Your part keeps a rubber lip seal on the end of an air piston. Measure everything from the shoulder where the piston steps down to its end stub.

- Stub: 8 mm in diameter, 4.5 mm long. A standard 8 x 0.8 mm snap ring sits in a groove that starts at 2.5 mm; its eyes reach 7 mm from the axis.
- Seal: lies on a 15 mm seat just behind the shoulder and fills the space out to the bore. Its lips face you and need air.
- Bore: 21 mm; your part must never touch it.
- The cylinder's cover comes as near as 5.2 mm.

Air acts on both of your faces, so the only load is the seal's drag, under 80 N. The piston moves back and forth at every swing. The snap ring must come off with ordinary pliers. 12,000 a year.

With under 80 N to carry, aluminium 6061-T6 is strong enough. It keeps the moving weight down and turns quickly from bar.

The outside is 20.4 mm. That covers nearly the whole seal, stays 0.3 mm off the bore, and leaves that ring-shaped gap for air to reach the lips. The 8.1 mm hole slides over the 8 mm stub, with a small lead-in at the seal's side.

The web is 2.5 mm thick, exactly the distance from shoulder to snap ring groove, so the washer-like part sits between the two with only the groove's small play. Round the snap ring a recess 15.5 mm across clears its eyes, which sweep 14 mm, and lets the pliers in. The rim outside the recess ends level with the stub at 4.5 mm, so it adds nothing to the piston's length and stays 0.7 mm from the cover.

CAD program (build123d, mm):

```python
"""Seal retainer."""

from build123d import *

EDGE = 0.5  # chamfer on the rim's outer edge, toward the cover
LEAD = 0.3  # lead-in on small shafts and rings
PISTON_END = 36.5
STUB_AT = 32
CLIP_AT = 34.5
KEEPER_D, KEEPER_BORE, KEEPER_RECESS_D = 20.4, 8.1, 15.5


def turned(profile, axis=Axis.Z):
    """A solid of revolution from (radius, height) corners."""
    with BuildPart() as solid:
        with BuildSketch(Plane.XZ):
            Polygon(*(profile if axis == Axis.Z else [(h, r) for r, h in profile]), align=None)
        revolve(axis=axis)
    return solid.part


web, length = CLIP_AT - STUB_AT, PISTON_END - STUB_AT

result = turned([
    (KEEPER_BORE / 2 + LEAD, 0), (KEEPER_D / 2 - LEAD, 0), (KEEPER_D / 2, LEAD), (KEEPER_D / 2, length - EDGE), (KEEPER_D / 2 - EDGE, length),
    (KEEPER_RECESS_D / 2, length), (KEEPER_RECESS_D / 2, web), (KEEPER_BORE / 2, web), (KEEPER_BORE / 2, LEAD)])
```
